Design the sliding block that holds one driven wheel of a warehouse vehicle. Datum: the axle's centre on the gearmotor's mounting face; x outward, z up, at mid travel.

- Gearmotor: 47 mm pilot, 3.7 long; four M6 screws in a 60 mm square.
- Wheel shaft: two 47 x 14 bearings, at x = 4 to 18 and 27 to 41. Tyre centre at x = 70.
- Two vertical 12 mm rods at x = 22, y = ±62.5, with collared bushes (seat 18, length 20, collar 3). Travel is ±10; the lower stops' top faces are at z = 9.5, the springs' lower ends at z = 85.5.
- An M8 lifting screw comes from above at x = 22, 30 mm behind the axle. It enters 11 mm, and 27 mm once the wheel is lifted.
- A guard takes two M4 screws on the outer face, at y = ±32, z = -10.
- From z = 0 down it hangs in a floor opening 88 long.

The wheel brings up to 260 N upward and 213 N fore and aft, both at the ground, 75 mm below the axle. 120 a year, left and right.

The bearings, the pilot and the rods must agree closely, so I mill the block from 6061-T6 plate, 44 mm thick. Both bearings and the pilot share one 47 mm seat, bored in one pass to K7. A lip with a 40 mm opening stops the outer bearing.

The wheel stands 48 mm outside the rods, and 260 N there makes 12.5 N m. Each rod's bore is 60 mm long with a bush in each end, 46 mm between centres. The couple is then 271 N, shared by two rods. The fore-and-aft force asks more: 213 N at the ground, 127.5 mm below the middle of the bores, make 27.2 N m and a couple of 590 N. With half the force itself, the two lower bushes carry 697 N, or 348 N each. Sideways, each has 136 N from the upward load and up to 41 N from the fore-and-aft force's 48 mm lever. Together that is 390 N, or 1.6 MPa on 12 x 20 mm, which oiled bronze bears easily.

The wings start at z = 22.5. After 10 mm of drop the 3 mm collars meet the stops. Their tops at z = 82.5 put the upper collars under the springs. Below them the boss is 80 mm wide, 4 mm clear of the floor opening at each end. Its lower corners have 10 mm radii about the M6 holes, which leaves 7 mm of wall.

M8 threads at both y = ±30 let one part serve left and right.

CAD program (CadQuery, mm):

```python
"""Wheel carrier."""

import cadquery as cq

HEAVY = 4.76
PITCH = {3: 0.5, 4: 0.7, 6: 1, 8: 1.25}
FLOOR_Z = 70
FLOOR_TOP = FLOOR_Z + HEAVY
AXLE_Z = 75
CARRIER_T = 44
CARRIER_BOSS = 80
CARRIER_W = 156
CARRIER_FILLET = 10
TRAVEL = 10  # of the suspension, each way
SPOT_DEEP = 0.3
COLLAR_T = 5
ROD_Z = FLOOR_TOP - SPOT_DEEP
BUFFER_T = 5
BUFFER_Z = ROD_Z + COLLAR_T
BUSH_D = 18
BUSH_FLANGE_T = 3
GUIDE_L = 60
WING_LOW = BUFFER_Z + BUFFER_T + TRAVEL + BUSH_FLANGE_T - AXLE_Z
WING_TOP = WING_LOW + GUIDE_L
NOTCH_W, NOTCH_Z = 40, 40
ROD_Y = 62.5
LIFT_Y = 30
LIFT_TAP = 29
GUARD_TAP = 8
GUARD_SCREWS = [(y, -10) for y in (-32, 32)]
BEARING_D = 47
BEARING_W = 14
BEARING_X = (4, 27)  # from the carrier's inner face
SEAT_D, SEAT_DEEP, SEAT_LIP = BEARING_D - 0.01, BEARING_X[1] + BEARING_W, 40
LEAD_IN = 0.5
REDUCER_BOLTS = 60
REDUCER_TAP = 13
SIDES = (-1, 1)


def turned(points):
    """A solid of revolution about z from (radius, z) points."""
    return cq.Workplane("XZ").polyline(points).close().revolve(360, (0, 0, 0), (0, 1, 0))


def placed(tool, places):
    """The tool at each point of a workplane, its z axis along the normal."""
    shape = tool.val()
    return places.eachpoint(lambda loc: shape.moved(loc), True)


def carrier_blank():
    boss, wing, notch = CARRIER_BOSS / 2, CARRIER_W / 2, NOTCH_W / 2
    half = [(boss, -boss), (boss, WING_LOW), (wing, WING_LOW), (wing, WING_TOP), (notch, WING_TOP), (notch, NOTCH_Z)]

    def is_outer(edge):
        c = edge.Center()
        return abs(c.y) > wing - 1 or c.z > WING_TOP - 1

    blank = cq.Workplane("YZ").polyline(half + [(-y, z) for y, z in reversed(half)]).close().extrude(CARRIER_T)
    blank = blank.edges("|X").filter(is_outer).fillet(3)
    corners = [(s * y, z) for s in SIDES for y, z in (half[0], half[1], half[5])]

    def is_inner(edge):
        c = edge.Center()
        return any(abs(c.y - y) < 0.01 and abs(c.z - z) < 0.01 for y, z in corners)

    return blank.edges("|X").filter(is_inner).fillet(CARRIER_FILLET)


def tapped_hole(d, depth):
    """A blind thread along +z with the tap drill's hole beyond it."""
    core, end = round(d - PITCH[d] + 0.01, 1) / 2, depth + 4 * PITCH[d]
    return turned([(0, 0), (d / 2, 0), (d / 2, depth), (core, depth), (core, end), (0, end + 0.6 * core)])


seat = SEAT_D / 2
carrier = carrier_blank()

# K7 seat for both bearings and the reducer's pilot
bearing_seat = turned([(0, 0), (seat + LEAD_IN, 0), (seat, LEAD_IN), (seat, SEAT_DEEP), (SEAT_LIP / 2, SEAT_DEEP), (SEAT_LIP / 2, CARRIER_T), (0, CARRIER_T)])
carrier = carrier.cut(placed(bearing_seat, cq.Workplane("YZ").pushPoints([(0, 0)])))

reducer_bolts = cq.Workplane("YZ").rarray(REDUCER_BOLTS, REDUCER_BOLTS, 2, 2)
carrier = carrier.cut(placed(tapped_hole(6, REDUCER_TAP), reducer_bolts))

# H7 bores for the bushes
r = BUSH_D / 2
bush_bore = turned([(0, 0), (r + LEAD_IN, 0), (r, 0.6 * LEAD_IN), (r, GUIDE_L - LEAD_IN), (r + LEAD_IN, GUIDE_L), (0, GUIDE_L)])
rods = cq.Workplane("XY", origin=(CARRIER_T / 2, 0, WING_LOW)).pushPoints([(0, s * ROD_Y) for s in SIDES])
carrier = carrier.cut(placed(bush_bore, rods))

# the rear one takes the lift screw
lifts = cq.Workplane("YX", origin=(CARRIER_T / 2, 0, WING_TOP)).pushPoints([(s * LIFT_Y, 0) for s in SIDES])
carrier = carrier.cut(placed(tapped_hole(8, LIFT_TAP), lifts))

guard_screws = cq.Workplane("ZY", origin=(CARRIER_T, 0, 0)).pushPoints([(z, y) for y, z in GUARD_SCREWS])
carrier = carrier.cut(placed(tapped_hole(4, GUARD_TAP), guard_screws))

result = carrier
```
